This fitting ends the fixed part of a drone's side arm and carries the joint on which the outer arm folds down. Datum: the joint's face on the tube's axis, x outward, z up.

- Fixed tube: 30 mm, ending at x −5. An M3 locking screw enters its +y side at x −25.
- Hinge pin: x 6, z −25, 7 mm thick on the +y side and 5 mm on the other. Its shoulder, at y 9, draws the outer arm's 18 mm lug toward the −y side, where its springs and nut bear at y −16.
- The open arm bears on the face from z 12 to 20; the folded arm bears below z −31.
- A latch hook 8 mm wide closes behind x −5. It needs an edge at z 26.5 and a 6 mm groove down to z 22.5.
- A loom needs a 26 mm way.
- Load: 95 N upward at x 430.
- 300 a year, in spray and dust.

Thrust gives 95 N × 0.424 m = 40 N m about the pin, and the face resists it some 41 mm higher, so pin and face each take about 1 kN. I mill the piece from 6061, as face, fork and tube seat must stay true to each other.

The face is a 5 mm plate, 38 mm wide. It runs down to z −36 to give the folded arm 5 mm to land on. Its top edge is the ridge for the latch, and a rib behind leaves only 4 mm of it standing free.

The ears have a 6 mm radius round the pin. At half the load the thinner one sees about 15 MPa. One ear is bored 7 mm and the other 5, so the pin's shoulder passes through the first and clamps the lug without bending the ears together.

The tube sits in a 35 mm barrel, slit underneath by a 50 mm saw and closed by two M3 screws. Anodising protects the rubbing faces.

CAD program (OpenSCAD, mm):

```openscad
// Elbow.

$fn = 96;
eps = 0.01;

CLEAR_3 = 3.4;
LOWER_T = 2;
CORNER_R = 5.5;  // inside corners of the milled fittings
LOWER_Z = 550.5;
FRAME_H = 64;
FLOOR_Z = LOWER_Z + LOWER_T;
ROOF_Z = FLOOR_Z + FRAME_H;
ARM_Z = 590;
SEAT_D = 30.1;
SEAT_FLOOR = 5;
WAY_D = 26;
BARREL_D = 35;
BARREL_L = 50;
RIB_W = 16;
RIB_Z = -26.5;
CLAMP_Z = -22.5;
CLAMP_FROM_MOUTH = [7, 21];
SAW_D = 50;
SAW_W = 1.5;
SAW_Z = -36.5;
SAW_IN = 14;
LOCK_FROM_END = 20;
LOCK_Y = 18.1;
LOCK_FLAT = 7;
ROOT_FRONT = 7;
ROOT_HIGH = ROOF_Z - ARM_Z;
FORK_R = 6;
FORK_W = 32;
FORK_PLAY = 0.3;
PIVOT_X = FORK_R;
PIVOT_Z = -25;
PIVOT_D = 5;
JOURNAL_D = 7;
ELBOW_W = 38;
ELBOW_LOW = -36;
RIDGE_T = 5;
GROOVE_W = 6;
GROOVE_Z = 22.5;
THRUST_T = 1;
LUG_HALF = RIB_W / 2 + THRUST_T;

function polar(r, angle) = r * [cos(angle), sin(angle)];

// Extrudes a YZ section from the hinge face back along the tube.
module back_from_face(length) {
    translate([-length, 0, 0])
        rotate([90, 0, 90])
            linear_extrude(length) children();
}

// A bore along +z from its mouth at the origin, with a 45 degree lead-in.
module bore(d, depth, lead_in) {
    rotate_extrude()
        polygon([
            [0, -eps],
            [d / 2 + lead_in + eps, -eps],
            [d / 2, lead_in],
            [d / 2, depth],
            [0, depth]
        ]);
}

// A tube seat's section: the barrel, a flat for the lock screw, a rib down to low and one up to high.
module barrel_sketch(low, high = 0) {
    offset(r = -CORNER_R) offset(delta = CORNER_R) {
        circle(d = BARREL_D);
        translate([-RIB_W / 2, low]) square([RIB_W, high - low]);
    }
    polygon([
        polar(BARREL_D / 2 - 0.5, -36),
        [LOCK_Y, -LOCK_FLAT / 2],
        [LOCK_Y, LOCK_FLAT / 2],
        polar(BARREL_D / 2 - 0.5, 36)
    ]);
}

module hinge_plate() {
    back_from_face(RIDGE_T)
        translate([0, (ELBOW_LOW + ROOT_HIGH) / 2])
            offset(r = 10)
                square([ELBOW_W - 20, ROOT_HIGH - ELBOW_LOW - 20], center = true);
}

// Bores a barrel and slits it. Two screws draw it shut, and a third enters the tube's wall to clock it.
module tube_seat() {
    translate([-BARREL_L, 0, 0]) {
        rotate([0, 90, 0]) bore(SEAT_D, BARREL_L - SEAT_FLOOR, 0.5);

        rotate([90, 0, 0])
            linear_extrude(SAW_W, center = true)
                hull()
                    for (x = [-SAW_IN, SAW_IN])
                        translate([x, SAW_Z]) circle(d = SAW_D);

        for (x = CLAMP_FROM_MOUTH)
            translate([x, 0, CLAMP_Z]) {
                rotate([-90, 0, 0]) cylinder(d = CLEAR_3, h = RIB_W / 2 + eps);
                rotate([90, 0, 0]) cylinder(d = 3, h = RIB_W / 2 + eps);
            }
    }
    translate([-SEAT_FLOOR - LOCK_FROM_END, 0, 0])
        rotate([-90, 0, 0]) cylinder(d = 3, h = LOCK_Y + eps);
}

// Two ears on the hinge face, below the tube. Thrust presses the outer arm against that face, so the latch bears only the arm's weight.
module hinge_fork() {
    translate([PIVOT_X, 0, PIVOT_Z])
        difference() {
            rotate([90, 0, 0])
                linear_extrude(FORK_W, center = true)
                    difference() {
                        union() {
                            circle(FORK_R);
                            translate([-PIVOT_X - eps, -FORK_R])
                                square([PIVOT_X + eps, 2 * FORK_R]);
                        }
                        circle(d = PIVOT_D);
                    }
            translate([0, FORK_PLAY / 2, 0])
                cube([2 * FORK_R + 1, 2 * LUG_HALF + FORK_PLAY, 2 * FORK_R + 1], center = true);
            rotate([-90, 0, 0]) cylinder(d = JOURNAL_D, h = FORK_W / 2 + eps);
        }
}

difference() {
    union() {
        hinge_plate();
        back_from_face(BARREL_L) barrel_sketch(RIB_Z);
        back_from_face(RIDGE_T + GROOVE_W) barrel_sketch(RIB_Z, GROOVE_Z);
        hinge_fork();
    }
    rotate([0, -90, 0]) bore(WAY_D, ROOT_FRONT, 1);
    tube_seat();
}
```
